An open-topped channel fitting turns an overhead run of fibre patch cords upward by 45 degrees. Couplers at its two ends are its only support.

Datum at each end: middle of the cable floor, at the end face.
- Inner walls: 60 mm either side at the floor, 68.5 mm at the rim, 97 mm up.
- Coupler: covers 38 mm of straight end; pads 16 mm outside the inner faces.
- Bolts: M5, square heads 17 × 4 mm, entering endwise. Axes 27 mm either side, square to the floor, and square to each inner wall, 72.8 mm above the floor. Slots 24 mm wide outside, mouth 12 mm.
- Cord radius: 30 mm or more, even taut at the rim.
- Load: 50 N on the floor, sag 2 mm at most.
- Limits: 350 g; 225 mm long with one end level.
- UL 94 V-0, non-conducting, 45 °C.
- A clip-on cover, drawn later, needs a stop and a catch each side.
- Quantity: 10,000 a year.

A taut cord rises to the rim, so the rim sets the bend. With the floor's underside at 135 mm radius, the rim runs at 35 mm and the elbow is 202 mm long.

Rigid PVC insulates and resists flame. A 3 mm wall sags about 1.7 mm under 50 N at room temperature, taken as a hinged strip; 2.5 mm would sag 3 mm, and 4 mm would exceed 350 g. At 45 °C, under a lasting fill of cords, the modulus falls from 2.8 to about 1 GPa, and such a strip would sag nearly 5 mm. But the couplers also hold the floor's ends, 144 mm apart round the bend. As a plate hinged on four edges, of stiffness 1000 × 3³ / (12 × 0.86) = 2600 N·mm, the floor then sags 0.0056 × 50 × 120³ / (144 × 2600) = 1.3 mm; at 2.5 mm thick it would sag 2.2 mm. The PVC grade chosen must keep at least 0.65 GPa in its creep data at 45 °C.

The quantity pays for an injection mould, opening along the bend's bisector. Cores drawn along each leg form the eight T-slots, so these are straight, open at the end face and drafted 0.5 degree. Their pocket tapers from 19 × 5.2 to 18.2 × 4.4 mm and still clears the bolt head. Ridges behind the head stop it tipping.

The side slots' upper jaw continues round the bend as a ledge, which stiffens the wall and stops the cover. A window in each ledge lets both mould halves meet round a catch lug, 4.5 mm proud of the wall.

The part in CadQuery (millimetres):

```python
"""Elbow. The elbow; unslotted, it is the shape that the mould's two halves enclose.

The origin is the middle of the floor's underside, halfway round the bend, with z up along the bend's bisector.
Heights in the channel's section count from that underside, 3 mm below the cable floor.
"""

from math import cos, radians, sin, tan
import cadquery as cq

WIDTH = 120
HEIGHT = 100
WALL = 3
LEAN = 5  # of each wall, outward
CORNER_R = 12  # inside, floor to wall
LIP_T = 2  # at the rim; the lip's outside is drafted toward it
BEND = 45
BEND_R = 135  # of the floor's underside
LEG = 57
FLARE = 0.5  # of the cable face at each end, so that cords ride over a step at the joint
FLARE_ANGLE = 15
RAIL_W = 24
RAIL_H = 13
RAIL_L = 44
SIDE_RAIL_Z = 75.5
FLOOR_RAIL_PITCH = 54
JAW = 2.5
HOOK = 2.6
MOUTH_W = 12
RIDGE_AT = 4.2  # from the wall
RIDGE_T = 2
RIDGE_H = 3
LEAD_IN = 0.4  # round each slot's entry
LEAD_ANGLE = 30
LEDGE_T = 2.5
WINDOW_L = 13.5
WINDOW_W = 8
CATCH_OUT = 4.5
CATCH_H = 5.5
CATCH_LAND = 1
CATCH_ARC = 4.5  # its width, in degrees of the bend
DRAFT = 1
SLOT_DRAFT = 0.5  # along the leg
WINDOW_DRAFT = 3
EDGE_R = 0.8
HOOK_R = 0.5  # on a hook's inner edge
SLOT_R = 0.8  # less than a bolt head's side play, so that the head bears flat on the hooks


def slope(angle):
    return tan(radians(angle))


def inside_x(z):
    return WIDTH / 2 + (z - WALL) * slope(LEAN)


def outside_x(z):
    return inside_x(z) + WALL / cos(radians(LEAN))


def lip_x(z):
    return inside_x(HEIGHT) + LIP_T + (HEIGHT - z) * slope(DRAFT)


def station(angle, along=0):
    """The plane across the channel, at an angle from the middle of the bend and so far along the tangent."""
    c, s = cos(radians(angle)), sin(radians(angle))
    return cq.Plane((0, -BEND_R * s - along * c, BEND_R * (1 - c) + along * s), (1, 0, 0), (0, -c, s))


BEND_AXIS = (0, BEND_R, 0), (1, BEND_R, 0)  # in a station's plane
END = station(BEND / 2, LEG)
INWARD = cq.Plane(END.origin, (-1, 0, 0), END.zDir * -1)
SIDE_RAILS = [cq.Location((s * outside_x(SIDE_RAIL_Z), SIDE_RAIL_Z, 0), (0, 0, 1), -s * (90 + LEAN)) for s in (1, -1)]
FLOOR_RAILS = [cq.Location((s * FLOOR_RAIL_PITCH / 2, 0, 0), (0, 0, 1), 180) for s in (1, -1)]
LEDGE_TOP = -RAIL_W / 2
LEDGE_UNDER = LEDGE_TOP + LEDGE_T
SKIRT_EDGE = -MOUTH_W / 2 + RAIL_L * slope(SLOT_DRAFT)
SKIRT_T = HOOK - (SKIRT_EDGE - LEDGE_UNDER) * slope(LEAN + 2 * DRAFT)  # at its edge


def on_rail(rail, across, out):
    """A point of a rail's frame, in the channel's section."""
    return (rail * cq.Location((across, out, 0))).toTuple()[0][:2]


def on_wall(across, out):
    """A point of the right side rail's frame, in the channel's section."""
    return on_rail(SIDE_RAILS[0], across, out)


def symmetric(right):
    """The sketch whose outline is given on the right, counterclockwise, and mirrored on the left."""
    left = [(-x, y) for x, y in reversed(right)]
    return cq.Sketch().face(cq.Wire.makePolygon([cq.Vector(x, y, 0) for x, y in right + left], close=True))


def channel_section(railed):
    """The U with its lips, and either its ledges or its four rails, still solid."""
    heel, corner = (outside_x(0), 0), (inside_x(WALL), WALL)
    rail_top = RAIL_W / 2 - RAIL_H * slope(DRAFT)

    # Where the top of the rail or ledge meets the lip
    (x0, z0), (x1, z1) = on_wall(LEDGE_TOP, 0), on_wall(-rail_top, RAIL_H)
    before, beyond = lip_x(z0) - x0, x1 - lip_x(z1)
    t = before / (before + beyond)
    lip_foot = (x0 + t * (x1 - x0), z0 + t * (z1 - z0))

    if railed:
        rail = [(RAIL_W / 2, 0), (rail_top, RAIL_H), (-rail_top, RAIL_H)]
        outside = [on_rail(FLOOR_RAILS[0], *p) for p in rail + [(-RAIL_W / 2, 0)]]
        outside += [heel] + [on_wall(*p) for p in rail]
    else:
        ledge = [(LEDGE_UNDER, 0), (LEDGE_UNDER, RAIL_H - HOOK), (SKIRT_EDGE, RAIL_H - SKIRT_T),
                 (SKIRT_EDGE, RAIL_H), (-rail_top, RAIL_H)]
        outside = [heel] + [on_wall(*p) for p in ledge]

    near = cq.selectors.NearestToPointSelector
    heels = near((heel[0], heel[1], 0)) + near((-heel[0], heel[1], 0))
    corners = near((corner[0], corner[1], 0)) + near((-corner[0], corner[1], 0))
    return (
        symmetric(outside + [lip_foot, (lip_x(HEIGHT), HEIGHT), (inside_x(HEIGHT), HEIGHT), corner])
        .vertices(-(heels + corners)).fillet(EDGE_R).reset()
        .vertices(heels).fillet(CORNER_R + WALL).reset()
        .vertices(corners).fillet(CORNER_R).reset()
    )


def slot_entry(grow=0):
    """A slot's section in its rail's frame, grown all round."""
    half = RAIL_W / 2 - JAW
    side, mouth, hook = half + grow, MOUTH_W / 2 + grow, RAIL_H - HOOK + grow
    return (
        symmetric([(side, -grow), (side, hook), (mouth, hook), (mouth, RAIL_H + HOOK + grow)])
        .push([(-half, RIDGE_AT), (half, RIDGE_AT)])
        .slot(2 * RIDGE_H - RIDGE_T, RIDGE_T - 2 * grow, mode="s")
        .reset()
        .vertices(">>Y[-2] and (not (>X or <X))").fillet(HOOK_R - grow).reset()
        .vertices(">X or <X").fillet(SLOT_R + grow).reset()
    )


def t_slot():
    """A slot in its rail's frame, from the entry along +z: a bolt's head lies between the hooks and the ridges."""
    slot = cq.Workplane().placeSketch(slot_entry()).extrude(RAIL_L, taper=SLOT_DRAFT)
    lead = cq.Workplane().placeSketch(slot_entry(LEAD_IN)).extrude(2 * LEAD_IN, taper=LEAD_ANGLE)
    return slot.union(lead)


def flare():
    """The widening of the channel at an end, from the end along +z."""
    low, top = WALL - FLARE, HEIGHT + WALL
    out = FLARE / cos(radians(LEAN))
    room = (
        symmetric([(inside_x(low) + out, low), (inside_x(top) + out, top)])
        .vertices("<Y").fillet(CORNER_R + FLARE).reset()
    )
    return cq.Workplane(INWARD).placeSketch(room).extrude(WALL, taper=FLARE_ANGLE)


slotted = True

channel, railed, slot, mouth = channel_section(False), channel_section(True), t_slot(), flare()

# Bend
bend = cq.Workplane(station(BEND / 2)).placeSketch(channel).revolve(BEND, *BEND_AXIS)

# Leg as far as the rails, and its end with the rails
leg = cq.Workplane(station(BEND / 2)).placeSketch(channel).extrude(LEG - RAIL_L)
leg = leg.union(cq.Workplane(END).placeSketch(railed).extrude(-RAIL_L))

# Flares and T-slots
leg = leg.cut(mouth)
if slotted:
    for rail in SIDE_RAILS + FLOOR_RAILS:
        leg = leg.cut(cq.Workplane(obj=slot.val().moved(INWARD.location * rail)))

elbow = bend.union(leg).union(leg.rotate((0, 0, 0), (0, 0, 1), 180))

# Windows through the ledges
ledge = on_wall(LEDGE_TOP, 0)[1]
windows = (
    cq.Sketch()
    .rarray(2 * (lip_x(ledge) + EDGE_R) + WINDOW_W, 1, 2, 1)
    .rect(WINDOW_W, WINDOW_L)
    .reset()
    .vertices().fillet(SLOT_R).reset()
)
elbow = elbow.cut(
    cq.Workplane("XY", origin=(0, 0, ledge + LEDGE_T / 2))
    .placeSketch(windows)
    .extrude(-2.5 * LEDGE_T, taper=WINDOW_DRAFT)
)

# Catches: a ramp on top, flat underneath
nose = CATCH_OUT - CATCH_LAND * slope(LEAN + WINDOW_DRAFT)
catch = (
    cq.Workplane(station(CATCH_ARC / 2))
    .polyline([on_wall(LEDGE_UNDER, 0), on_wall(LEDGE_UNDER, CATCH_OUT), on_wall(LEDGE_UNDER - CATCH_LAND, nose),
               on_wall(LEDGE_UNDER - CATCH_H, 0)])
    .close()
    .revolve(CATCH_ARC, *BEND_AXIS)
)
elbow = elbow.union(catch).union(catch.mirror("YZ"))

result = elbow
```
